- Joins two links of a robot's levelling linkage; three per robot, 900 a year.
- Datum: z = 0 at the inner face of the eye that turns.
- The other link holds the pin in a 30 H7 bore from z = −42 to −2. A 7 mm retainer bears on the bore's far end, with an M8 screw into the pin.
- In the eye: two 32006 bearings, 30 mm bore, at z = 9 to 26 and 32 to 49, and a 40 mm lip seal at z = 0 to 7.
- A second retainer presses on the outer bearing. A shim of about 0.5 mm between it and the pin sets the preload, and fitters must be able to change it.
- In work: 2 kN across the middle of the eye. In a full-speed crash: 1.9 kN m of bending at z = −2, after which the pin may be replaced.

Fitters must be able to change the preload, so the two bearing seats differ. The inner cone is pressed on a journal of 30.03 mm; the outer one slides on 29.985. The pin ends at z = 48.5, so the shim decides how far the retainer pushes the outer cone.

A 40 mm collar from z = −2 to 9 does three jobs: it stops against the fixed link, backs the inner bearing and carries the seal lip, with a 30° cone to start it. The shank ends 2 mm inside its bore, so the retainer pulls the collar tight.

In work the bending is 2 kN × 31 mm = 62 N m, or 23 MPa in a 30 mm shank. A crash gives about 720 MPa. Even quenched and tempered 42CrMo4 may yield there, so the pin is then renewed. It is turned, and its seats are ground.

CAD program (build123d, mm):

```python
"""Pivot pin."""

import math
from typing import NamedTuple
from build123d import *

STOCK = 3  # on machined faces of castings
LEAD = 0.8  # lead-in chamfers
SEAL_LEADS, SEAL_LEAD_ANGLE = (1.5, 2), 30  # DIN 3760's cone where a shaft enters a lip seal: on the radius, to 40 across and above
PLAY, TIGHT, SLIDING = 0.04, 0.03, 0.015  # on the diameter: pilots and slip fits, pressed bearing rings, adjusting ones
DRILL_POINT = 140
PITCH = {3: 0.5, 4: 0.7, 5: 0.8, 6: 1, 8: 1.25, 10: 1.5, 12: 1.75, 16: 2}
CENTRE = ((0, 0),)


def polar(radius, angle):
    return radius * math.cos(math.radians(angle)), radius * math.sin(math.radians(angle))


POSTS = (30, 150, 270)
DOWEL, DOWEL_LENGTH = 10, 30
DOWEL_SLOT = (DOWEL + 2, DOWEL + PLAY)  # length, and width within 0.02, for a dowel beside a pilot


class Taper(NamedTuple):
    name: str
    bore: float
    outside: float
    width: float
    cup: float
    race: float  # the cup's smallest radius
    grams: tuple


ROD_BEARING = Taper("taper roller bearing 32006, 30 x 55 x 17", 30, 55, 17, 13, 22, (56, 114))
ROD_SEAL = (40, 55, 7)
EYE_LENGTH = 58
EYE_GAP = 2
BEARING_IN = 9  # an eye's face to its bearing
BEARING_SEAT = BEARING_IN + ROD_BEARING.width
PIN_GRIP = 40
PIN_SCREW = 8
SHIM = (8, 14, 0.5)


class Holes(NamedTuple):
    """Drilled holes. Tapped ones have a pitch; `sink` is the depth of a counterbore."""
    name: str
    way: str
    level: float
    spots: tuple
    d: float
    depth: float
    pitch: float = 0
    blind: bool = False
    counterbore: float = 0
    sink: float = 0
    reamed: bool = False
    further: float = 0  # the core hole runs on so far past the thread
    frame: Location = Location()
    point: float = DRILL_POINT

    core = property(lambda h: round(h.d - h.pitch + 0.001, 1) if h.pitch else round(h.d - 0.2, 1) if h.reamed else h.d)
    run_out = property(lambda h: 0 if h.blind or h.further else 2 * h.pitch + 0.5)
    drilled = property(lambda h: h.depth + (h.further or h.blind * (3 * h.pitch + 2 * h.reamed)))


class Sectors(NamedTuple):
    """A milled seat over each of a carrier's posts. The cutter's centre swings `half` degrees each way."""
    name: str
    level: float
    centre: tuple
    inner: float
    outer: float
    half: float
    depth: float
    way: str = "+Z"
    radial: bool = True
    corner: float = 10

    middle = property(lambda s: (s.inner + s.outer) / 2)
    spots = property(lambda s: tuple(polar(s.middle, post) for post in POSTS))
    frame = property(lambda s: Pos(*s.centre))


class DowelSlot(NamedTuple):
    """A slot with a lead-in, along a radius of the pilot at `centre`. The pilot centres the mate, and the slot's flanks clock it by its dowel."""
    way: str
    level: float
    centre: tuple
    spots: tuple
    name: str = "dowel slot"
    size: tuple = DOWEL_SLOT
    depth: float = DOWEL_LENGTH / 2 + 1
    radial: bool = True

    frame = property(lambda s: Pos(*s.centre))


def sector(s, gap=0):
    """One seat's outline about its middle, less a gap all round."""
    with BuildSketch() as outline:
        with BuildLine():
            near, far = [CenterArc((-s.middle, 0), radius, -s.half, 2 * s.half, mode=Mode.PRIVATE) for radius in (s.inner + s.corner, s.outer - s.corner)]
            add([near, far])
            Line(near @ 0, far @ 0)
            Line(near @ 1, far @ 1)
        make_face()
    return grown(outline.sketch, s.corner - gap)


def tapped(name, way, level, spots, thread, depth, blind=True, **more):
    return Holes(name, way, level, spots, thread, depth, PITCH[thread], blind, **more)


def places(feature, sunk=0.0):
    """Where each spot of a feature lies in its piece, with z pointing out of the metal."""
    axis, sign = "XYZ".index(feature.way[1]), 1 if feature.way[0] == "+" else -1
    found = []
    for u, v in feature.spots:
        origin, out = [u, v], [0, 0]
        origin.insert(axis, feature.level - sign * sunk)
        out.insert(axis, sign)
        along = (u, v, 0) if getattr(feature, "radial", False) else (0, 1, 0) if axis == 0 else (1, 0, 0)
        found.append(getattr(feature, "frame", Location()) * Plane(tuple(origin), along, tuple(out)).location)
    return found


def revolved(profile, rounds=()):
    """A body about z from (radius, z) corners; rounds: (corner's number, radius)."""
    with BuildPart() as body:
        with BuildSketch(Plane.XZ) as section:
            with BuildLine():
                Polyline(*profile, close=True)
            make_face()
            for corner, radius in rounds:
                fillet(section.vertices().sort_by_distance((*profile[corner], 0))[0], radius)
        revolve(axis=Axis.Z)
    return body.part


def hollow_of(f):
    """The metal that one spot of a feature takes away."""
    if isinstance(f, Holes):
        r, core = f.d / 2, f.core / 2
        wall = [(f.counterbore / 2, STOCK), (f.counterbore / 2, -f.sink), (r, -f.sink)] if f.sink else [(r, STOCK)]
        below = [(core, -f.depth), (core, -f.drilled)] if f.drilled > f.depth else []
        point = f.blind * core / math.tan(math.radians(f.point / 2))
        return revolved([(0, STOCK), *wall, (r, -f.depth), *below, (0, -f.drilled - point)])
    if isinstance(f, Sectors):
        with BuildPart() as seat:
            extrude(sector(f), f.depth, both=True)
        return seat.part
    if isinstance(f, DowelSlot):
        with BuildPart() as slot:
            with BuildSketch(Plane.XY.offset(-LEAD)):
                SlotOverall(*[size + 2 * LEAD for size in f.size])
            extrude(amount=LEAD + STOCK)
            chamfer(slot.edges().group_by(Axis.Z)[0], LEAD)
            extrude(slot.faces().sort_by(Axis.Z)[0], f.depth - LEAD)
        return slot.part
    if isinstance(f.size, tuple):
        with BuildPart() as pocket:
            with BuildSketch(Plane.XY.offset(-f.depth)):
                RectangleRounded(*f.size, f.corner)
            extrude(amount=f.depth + f.over)
        return pocket.part
    r = f.size / 2
    mouth = [(r + LEAD, f.over), (r + LEAD, 0), (r, -LEAD)] if f.fit else [(r, f.over)]
    return revolved([(0, f.over), *mouth, (r, -f.depth), (0, -f.depth)])


def machine(*features):
    """Cuts features from the part that is being built."""
    for feature in features:
        hollow = hollow_of(feature)
        add([hollow.moved(place) for place in places(feature)], mode=Mode.SUBTRACT)


def grown(outline, by):
    return Face(outline.faces()[0].outer_wire().offset_2d(by))


def stepped(outside, inside=(), edge=0.5, leads=()):
    """A turned section from (diameter, z0, z1) steps in rising z; the ends and the bore's mouths are chamfered.
    leads: the (diameter, z) corners that enter a lip seal or a bearing, and get a cone."""
    def wall(steps, way):
        corners = []
        for k, (d, z0, z1) in enumerate(steps):
            for z, along, end in ((z0, 1, k == 0), (z1, -1, k == len(steps) - 1)):
                rise = run = edge if end and d else 0
                if (d, z) in leads:
                    rise = SEAL_LEADS[d > 40]
                    run = rise / math.tan(math.radians(SEAL_LEAD_ANGLE))
                corners += [(d / 2 + way * rise, z), (d / 2, z + along * run)][::along] if rise else [(d / 2, z)]
        return corners
    return wall(outside, -1), wall(inside or [(0, outside[0][1], outside[-1][2])], 1)


def turned(section, *features):
    outside, inside = section
    with BuildPart() as piece:
        add(revolved([*outside, *reversed(inside)]))
        machine(*features)
    return piece.part


def end_thread(way, level):
    return tapped("retainer screw", way, level, CENTRE, PIN_SCREW, 20)


PRESS_JOURNAL, JOURNAL, SHANK, SEAL_LAND = ROD_BEARING.bore + TIGHT, ROD_BEARING.bore - SLIDING, ROD_BEARING.bore - 0.02, ROD_SEAL[0] - 0.02  # p6, g6, f7, g6
PIN_START, PIN_END = 2 - PIN_GRIP - EYE_GAP, EYE_LENGTH - BEARING_IN - SHIM[2]
PIVOT_PIN = stepped([(SHANK, PIN_START, -EYE_GAP), (SEAL_LAND, -EYE_GAP, BEARING_IN), (PRESS_JOURNAL, BEARING_IN, BEARING_SEAT), (JOURNAL, BEARING_SEAT, PIN_END)],
                    edge=LEAD, leads=[(SEAL_LAND, -EYE_GAP)])
PIVOT_PIN_THREADS = [end_thread("-Z", PIN_START), end_thread("+Z", PIN_END)]

result = turned(PIVOT_PIN, *PIVOT_PIN_THREADS)
```
